Design the frame of a robot pipette; it holds drive and nozzle in line. Millimetres from the nozzle's seat on the piston axis: x across, y back, z up.
- Robot: flat face y 24; M3 at x ±11, z 124 and x 0, z −14.
- Nozzle, from below: M3 at (±11, −2); 5.96 bush on the axis.
- Ejector prongs, 3.2 thick, pass at (±4, 8.6).
- Carrier stops: z 4.5 below, 105 above; its 4 mm finger rises further at y 9.
- Motor stands on z 109, axis y −14: pilot 22, M2.5 on a 23 square. Nut screws at (±6.6, −14) are driven from below.
- Rail: 7 x 90 on y 19, centre z 56, six M2 at 15.
- Board: y 14.1, M2 at (±16, 135.5) and (0, 160.5); 20 x 9 plug faces back, z 150.
- Housing: M3 at (±10, 18), z −31.2 and 179.2; 37.6 wide inside at y −34, widening 1.3° a side toward the back.

Thrust 45 N, 210 N in a stall. 3,000 yearly.

Rail, motor and nozzle must stay parallel, so one piece carries all three. It is die-cast in A380, drafted front to back, and the rail seat and both shelves are then milled in one clamping.

The spine is 3 mm thick, with bosses that give the robot's screws 6 mm of metal. The nozzle's shelf is 4.5 mm thick and ends at y −12, so a driver passes in front of it to the nut's screws. The motor's shelf is 3 mm thick at its front edge but reaches 50 mm out from the spine; two cheeks, about 2 mm thick at the front and more at the spine, slope down 36 mm underneath to brace it.

A 6 mm reamed hole locates the bush. The prongs get 4 mm holes and the finger an 8 mm one. The rail lies against a milled shoulder 1 mm high, which sets it straight before its screws are tightened. A 23 x 11.5 window lets the ribbon plug in.

The part in build123d (millimetres):

```python
"""Chassis."""

from math import cos, radians, sin, tan
from build123d import *

WIDTH = 42
TOP = 302
FRONT, BACK = -34, 24  # the back is the mount face
DRAFT = 1.3  # cover and chassis open toward the back
SLOPE = tan(radians(DRAFT))
WALL, TOP_WALL, PLAY = 2.2, 2.5, 0.2
CAP_Z = 82.5
CAP_H = 9
NOZZLE_L = 121.5
FLANGE_SCREW = (11, -2)
FLANGE_SCREWS = [(side * FLANGE_SCREW[0], FLANGE_SCREW[1]) for side in (-1, 1)]
BUSH_HOLE = 6
PRONG_R = 9.5
PRONG_ANGLE = 65
PRONGS = [(side * PRONG_R * cos(radians(PRONG_ANGLE)), side * PRONG_R * sin(radians(PRONG_ANGLE))) for side in (-1, 1)]
M2 = 2
M3 = 3
M2_CORE = 1.6
M25_CLEAR = 2.9
END_SCREW_Y = 18  # cap and cover screws, on washers and tightened to 0.25 N m
END_SCREWS = [(x, END_SCREW_Y) for x in (-10, 10)]
CHASSIS_W = WIDTH - 2 * (WALL + PLAY)
CHASSIS_Z = (CAP_Z + CAP_H - NOZZLE_L, TOP - TOP_WALL - NOZZLE_L)
SPINE, SIDE_WALL, END_WALL, RIM_Y = 3, 2.4, 4.5, 15
POCKET_DRAFT, CORNER_R, ROOT_R, STOCK = 4, 2, 0.8, 0.25
SHELF_T, SHELF_TIP = 4.5, -12  # a driver passes in front of it to the nut's screws
MOTOR_Z, MOTOR_SHELF_T, MOTOR_SHELF_TIP = 109, 3, -29.5
CHEEK_T, CHEEK_H = 1.8, 36  # they brace the motor's shelf
SEATS = [(0, -1, 14.5), (SHELF_T, 1, 14.5), (MOTOR_Z, 1, 1)]  # height, facing, milled to y
PAD_Y, SHOULDER_L, SHOULDER_W, SHOULDER_H = 19, 50, 2.5, 1
MOUNT_HOLES, MOUNT_BOSS, MOUNT_T = [(-11, 124), (11, 124), (0, -14)], 7, 6  # for the robot's three M3 x 6
WINDOW_W, WINDOW_H = 23, 11.5  # the robot's mount ends below it, and leaves the ribbon's plug free
BOARD_BOSS, BOARD_TAP = 5, 5.5
PRONG_HOLE, FINGER_HOLE, FINGER_Y = 4, 8, 9
MOTOR_Y = -14
MOTOR_PITCH = 23
PILOT_D = 22
MOTOR_HOLES = [(x * MOTOR_PITCH / 2, y * MOTOR_PITCH / 2) for x in (-1, 1) for y in (-1, 1)]
RAIL_W = 7
RAIL_L = 90
RAIL_PITCH = 15
RAIL_Z = 56
RAIL_HOLES = [(0, (i - 2.5) * RAIL_PITCH) for i in range(6)]
BOARD_Y = 14.1
BOARD_Z = 113.5
BOARD_HOLES = [(-16, 22), (16, 22), (0, 47)]
HEADER_AT = 36.5
UP = (Align.CENTER, Align.CENTER, Align.MIN)
DOWN = (Align.CENTER, Align.CENTER, Align.MAX)


def facing_front(y):
    return Plane.XZ.offset(-y)


def spread(y):
    """How far a drafted face has opened between the front and y."""
    return (y - FRONT) * SLOPE


def under_motor_shelf(y):
    """The height of that drafted face above the nozzle's seat."""
    return MOTOR_Z - MOTOR_SHELF_T - (y - MOTOR_SHELF_TIP) * SLOPE


def flare(d, length, draft):
    """The radius of a drafted round of diameter d, a length further on."""
    return d / 2 + length * tan(radians(draft))


def drafted_box(width, z0, z1, front, back, front_r=0, top_r=0):
    """A box that measures width by z0 to z1 in the front's plane, and opens toward the back."""
    with BuildPart() as box:
        with BuildSketch(facing_front(back)):
            with Locations((0, (z0 + z1) / 2)):
                Rectangle(width + 2 * spread(back), z1 - z0 + 2 * spread(back))
        extrude(amount=back - front, taper=DRAFT)
        face, top = box.faces().sort_by(Axis.Y)[0], box.faces().sort_by(Axis.Z)[-1]
        upright = face.edges().sort_by(Axis.Z)[1:3]
        if top_r:
            fillet(upright + top.edges().sort_by(Axis.Y)[:3], top_r)
        elif front_r:
            fillet(upright, front_r)
    return box.part


def chassis_casting():
    """The die casting, with stock on the mount face, the rail's pad and the shelves."""
    z0, z1 = CHASSIS_Z
    floor = facing_front(BACK - SPINE)
    with BuildPart() as casting:
        add(drafted_box(CHASSIS_W, z0, z1, RIM_Y, BACK + STOCK))
        fillet(casting.edges().filter_by(lambda e: RIM_Y + 1 < e.center().Y < BACK - 1), CORNER_R)
        with BuildSketch(facing_front(RIM_Y)):
            with Locations((0, (z0 + z1) / 2)):
                RectangleRounded(CHASSIS_W + 2 * (spread(RIM_Y) - SIDE_WALL), z1 - z0 + 2 * (spread(RIM_Y) - END_WALL), 2.5)
        extrude(amount=RIM_Y - BACK + SPINE, taper=POCKET_DRAFT, mode=Mode.SUBTRACT)
        # pad for the rail
        with BuildSketch(floor):
            with Locations((0, RAIL_Z)):
                SlotOverall(RAIL_L, RAIL_W, rotation=90)
        extrude(amount=BACK - SPINE - PAD_Y + STOCK, taper=POCKET_DRAFT)
        # shoulder that the rail lies against
        with BuildSketch(floor):
            with Locations((RAIL_W / 2 + SHOULDER_W, RAIL_Z)):
                RectangleRounded(SHOULDER_W + 1.5, SHOULDER_L, 1, align=(Align.MAX, Align.CENTER))
        extrude(amount=BACK - SPINE - PAD_Y + SHOULDER_H, taper=POCKET_DRAFT)
        # bosses for the mount's and the board's screws
        for places, d, height in ((MOUNT_HOLES, MOUNT_BOSS, MOUNT_T - SPINE),
                                  ([(x, BOARD_Z + z) for x, z in BOARD_HOLES], BOARD_BOSS, BACK - SPINE - BOARD_Y)):
            with Locations(floor), Locations(*places):
                Cone(flare(d, height, POCKET_DRAFT), d / 2, height, align=UP)
        # cheeks under the motor's shelf: a drafted block, hollowed to a channel and sloped
        with BuildPart():
            heel = MOTOR_Z - MOTOR_SHELF_T - CHEEK_H
            add(drafted_box(CHASSIS_W, heel, MOTOR_Z - 1, MOTOR_SHELF_TIP + CORNER_R, BACK))
            with BuildSketch(facing_front(FRONT)):
                with Locations((0, under_motor_shelf(FRONT))):
                    RectangleRounded(CHASSIS_W - 2 * CHEEK_T, 2 * CHEEK_H, ROOT_R + spread(BACK), align=(Align.CENTER, Align.MAX))
            extrude(amount=FRONT - BACK, taper=DRAFT, mode=Mode.SUBTRACT)
            with BuildSketch(Plane.YZ):
                Polygon((MOTOR_SHELF_TIP + CORNER_R, heel + CHEEK_H), (FRONT, heel + CHEEK_H), (FRONT, 0), (RIM_Y, 0), (RIM_Y, heel), align=None)
            extrude(amount=WIDTH, both=True, mode=Mode.SUBTRACT)
        fillet(casting.faces().filter_by(Axis.Y).group_by(Axis.Y)[-2].edges(), ROOT_R)
        # shelves for nozzle and motor, blended into the floor
        for low, high, tip in ((-STOCK, SHELF_T + STOCK, SHELF_TIP), (MOTOR_Z - MOTOR_SHELF_T, MOTOR_Z + STOCK, MOTOR_SHELF_TIP)):
            grown = -spread(tip)
            add(drafted_box(CHASSIS_W, low - grown, high + grown, tip, BACK, front_r=CORNER_R))
            with BuildSketch(Plane.YZ):
                root = (high - low) / 2 + grown + spread(BACK - SPINE)
                with Locations((BACK - SPINE, (low + high) / 2)):
                    Rectangle(ROOT_R, 2 * (root + ROOT_R), align=(Align.MAX, Align.CENTER))
                    with Locations((-ROOT_R, -root - ROOT_R), (-ROOT_R, root + ROOT_R)):
                        Circle(ROOT_R + 0.02, mode=Mode.SUBTRACT)
            extrude(amount=CHASSIS_W / 2, both=True)
        # window for the ribbon's plug
        with BuildSketch(floor):
            with Locations((0, BOARD_Z + HEADER_AT)):
                RectangleRounded(WINDOW_W, WINDOW_H, 1.5)
        extrude(amount=-SPINE - STOCK, taper=POCKET_DRAFT, mode=Mode.SUBTRACT)
    return casting.part


def chassis_holes():
    """Holes along z: (x, y, z of the mouth, way in, diameter, depth, tapped)."""
    z0, z1 = CHASSIS_Z
    through = MOTOR_Z - under_motor_shelf(RIM_Y)
    holes = [(0, 0, 0, 1, BUSH_HOLE, SHELF_T, False), (0, MOTOR_Y, MOTOR_Z, -1, PILOT_D, through, False),
             (0, FINGER_Y, MOTOR_Z + 1.5, -1, FINGER_HOLE, through + 1.5, False)]
    holes += [(x, y, 0, 1, PRONG_HOLE, SHELF_T, False) for x, y in PRONGS]
    holes += [(x, y, 0, 1, M3, SHELF_T, True) for x, y in FLANGE_SCREWS]
    holes += [(x, MOTOR_Y + y, MOTOR_Z, -1, M25_CLEAR, through, False) for x, y in MOTOR_HOLES]
    for z, way in ((z0, 1), (z1, -1)):
        holes += [(x, y, z - way * (spread(y) + 0.1), way, M3, END_WALL + 1, True) for x, y in END_SCREWS]
    return holes


with BuildPart() as chassis:
    add(chassis_casting())
    split(bisect_by=facing_front(BACK))
    for z, way, to_y in SEATS:
        with Locations((0, to_y, z)):
            Box(2 * WIDTH, 2 * WIDTH, 3, align=(Align.CENTER, Align.MAX, Align.MIN if way > 0 else Align.MAX), mode=Mode.SUBTRACT)
    with Locations((RAIL_W / 2, PAD_Y, RAIL_Z)):
        Box(2 * RAIL_W, 2 * SHOULDER_H, RAIL_L, align=(Align.MAX, Align.MAX, Align.CENTER), mode=Mode.SUBTRACT)
    with Locations(facing_front(BACK)):
        with Locations(*[(x, RAIL_Z + z) for x, z in RAIL_HOLES]):
            Hole(M2 / 2)
        with Locations(*MOUNT_HOLES):
            Hole(M3 / 2)
    with Locations(facing_front(BOARD_Y)), Locations(*[(x, BOARD_Z + z) for x, z in BOARD_HOLES]):
        Hole(M2 / 2, BOARD_TAP)
        Hole(M2_CORE / 2, BOARD_TAP + 1.2)
    for x, y, z, way, d, depth, _ in chassis_holes():
        with Locations((x, y, z)):
            Cylinder(d / 2, depth, align=UP if way > 0 else DOWN, mode=Mode.SUBTRACT)

result = chassis.part
```
